- A safety shoulder on the two carbon tubes from which a drone's camera gimbal hangs. If a friction clamp slips, the gimbal must come to rest on it.
- Tube: 22 mm outside, 1 mm wall, not to be drilled or grooved.
- Two shoulders rest on a plate with 22.4 mm holes for the tubes. The tube stands 7.5 mm out of this plate, and its end must stay open for a rubber grommet. Screw heads on the plate begin 12.7 mm from the tube's axis.
- The other two sit directly under clamps with a 22 mm bore.
- Under 2.5 kg hangs here; at 3 g that is 75 N, and one shoulder may have to take it all.
- 400 a year.

Since the tube may not be cut, the shoulder has to be glued on. It is a plain ring of 6061, turned, bored and parted off in one chucking, then anodised.

The outside is 25 mm. That gives 1.3 mm of overlap beyond the plate's hole and clears the screw heads by 0.2 mm; a 26 mm ring would hit them.

The bore is 22.1 mm, which leaves 0.05 mm all round for adhesive. A length of 5 mm gives π × 22 × 5 = 346 mm² of bond. With the full 75 N on one ring the glue sees 0.2 MPa, so the joint doesn't depend on perfect bonding. The ring also leaves 2.5 mm of the tube's end clear under the grommet.

CAD program (build123d, mm):

```python
"""Stop ring."""

from build123d import *

TUBE_D = 22
LEAD_IN = 0.3
STOP_RING = (25, 5, TUBE_D + 0.1)  # bonded on the down tubes: the gimbal hangs on shoulders


def half_section(points):
    """The half section of a round piece, from (radius, z) corners."""
    with BuildSketch(Plane.XZ, mode=Mode.PRIVATE) as section:
        Polygon(*points, align=None)
    return section.sketch


def barrel(diameter, length, inside=0.0, edge=LEAD_IN):
    """The half section of a plain round piece with broken outer edges; a bore's edges stay sharp."""
    r, i = diameter / 2, inside / 2
    return [(i, 0), (r - edge, 0), (r, edge), (r, length - edge), (r - edge, length), (i, length)]


def sleeve(diameter, length, inside, edge=LEAD_IN):
    with BuildPart() as piece:
        revolve(half_section(barrel(diameter, length, inside, edge)), Axis.Z)
    return piece.part


result = sleeve(*STOP_RING, 0.1)
```
